- Closes one slot of a wound motor core, so that no wire can come out of its mouth, and keeps the two coils in the slot apart.
- Datum: motor axis, on the slot's middle line.
- Slot mouth: 3 mm wide. The coated undersides of the tooth shoes meet the middle line at 53.5 mm and fall away toward the axis at 15 degrees on both sides.
- Slot floor: 34.5 mm on the middle line.
- Coils: 1 mm to either side of the middle line, and 1 mm below the shoes.
- Core 60 mm long, with a 3 mm end plate on each face. Free length 39.3 mm each way from the core's middle.
- It goes in endwise after winding, and is then varnished.
- Up to 540 V between coils; the winding may reach 150 °C.
- 240,000 a year.

One tee-shaped section does both jobs. Its two wings lie behind the shoes and follow their 15-degree slope. They reach 6 mm to each side, so each bears on 4.5 mm of shoe beyond the mouth's edge. The web runs down between the coils to 0.2 mm above the slot's floor.

Wings and web are 0.8 mm thick. That leaves 0.2 mm under the wings and 0.6 mm on each side of the web, enough to slide the piece in past finished coils; varnish then fixes it.

The section is the same all along, so pultruded glass-fibre profile sawn to length needs no mould. It insulates, bears the winding's heat and is stiff enough to push in from one end. At 78 mm it passes both end plates by 6 mm, so the coils stay parted where they leave the slot.

CAD program (OpenSCAD, mm):

```openscad
// Slot wedge.

$fn = 96;

teeth = 12;
yoke_x = 33;
shoe_x = 52;
core_coat = 0.3;  // fluid-bed epoxy, seamless over slots, shoes and end faces: it insulates the winding from the steel
wedge_thick = 0.8;
wedge_half = 6;
wedge_length = 78;

// The slot between two teeth, about x: its root and its tip.
function slot_root(inset = 0) = (yoke_x + inset) / cos(180 / teeth);
function slot_tip(inset = 0) = (shoe_x - inset) / cos(180 / teeth);

// The place behind a tooth's shoe that lies y beside the slot's middle.
function under_shoe(inset, y) = [slot_tip(inset) - abs(y) * tan(180 / teeth), y];

// A tee: its wings shut the slot behind the shoes, its web parts the two coils.
module wedge_outline() {
    back = core_coat;
    web = wedge_thick / 2;
    half = [
        under_shoe(back, wedge_half),
        under_shoe(back + wedge_thick, wedge_half),
        under_shoe(back + wedge_thick, web),
        [slot_root(back) + 0.2, web]
    ];
    polygon(concat(
        [under_shoe(back, 0)],
        half,
        [for (i = [len(half) - 1 : -1 : 0]) [half[i][0], -half[i][1]]]
    ));
}

linear_extrude(height = wedge_length, center = true)
    wedge_outline();
```
